An inductive limit switch in a fixed block must see the moving end plate coming, by means of a tab in a recess on the plate's side, 15 mm high, 3 mm deep and open across the plate's 15 mm thickness, with an M3 thread in its middle. From that thread's axis, at the moment of switching, the middle of the sensing face lies 27 mm toward the block and 10.5 mm down, parallel to the recess floor and 0.8 mm behind its plane; its assured range on steel is 1.6 mm. If the end buffer is crushed, the plate's inner face meets the block, where a slot gives the tab 20.7 mm of depth and reaches from 2.8 mm above the axis down to the machine's seat, 15 mm below it; 300 are needed a year, for a place with oil mist.

The tab is a flat plate with a finger. It must be steel: an inductive switch sees aluminium at only about 0.4 of its range, or 0.64 mm here, less than the 0.8 mm gap. S355 sheet 3 mm thick fills the recess flush, and zinc plating keeps off rust.

The body is 14.6 mm high in the 15 mm recess, so one countersunk M3 screw is enough and the tab can't turn. The finger's tip lies 27 mm from the screw, where switching is wanted. That is 19.5 mm past the plate's face, and 1.2 mm short of the slot's end when the buffer is crushed.

The finger is 15 mm high, from 1.5 mm above the axis to 13.5 mm below it. It covers the sensing point well and clears the seat by 1.5 mm. A 45 degree edge leads down to it from the body. The outline is cut by laser, with 1 mm radii at the tip and the inner corner.

CAD program (build123d, mm):

```python
"""Front switch tab."""

import math
from build123d import *

CLEARANCE = {3: 3.4, 4: 4.5, 5: 5.5}
SINK_D = 6.8
RESERVE, BUFFER_H = 10, 4.5  # the reserve lies between each switch and its buffer
BLOCK_H = 30
AXIS_Z = BLOCK_H / 2
SWITCH_SET_BACK = 1
SWITCH_EYE = 4
PLATE_T = 15
TAB_W = 15
TAB_T = 3
TAB_PLAY = 0.4
FINGER_L = BUFFER_H + RESERVE + SWITCH_SET_BACK + SWITCH_EYE  # trips the switch one reserve before the buffer
FINGER_LOW, FINGER_H = 1.5, 15


def tab_outline():
    """The front switch tab, about its screw: the finger points to +x, and +y is up."""
    x, y, low = PLATE_T / 2, (TAB_W - TAB_PLAY) / 2, FINGER_LOW - AXIS_Z
    tip, high = x + FINGER_L, low + FINGER_H
    with BuildSketch() as outline:
        Polygon((-x, y), (-x, -y), (x, -y), (x - y - low, low), (tip, low), (tip, high), (x, high), (x, y), align=None)
        fillet(outline.vertices().group_by(Axis.X)[-1] + outline.vertices().filter_by(lambda v: math.dist((v.X, v.Y), (x, high)) < 0.01), 1)
    return outline.sketch


with BuildPart() as tab:
    extrude(tab_outline(), TAB_T)
    with Locations((0, 0, TAB_T)):
        CounterSinkHole(CLEARANCE[3] / 2, SINK_D / 2, counter_sink_angle=90)

result = tab.part
```
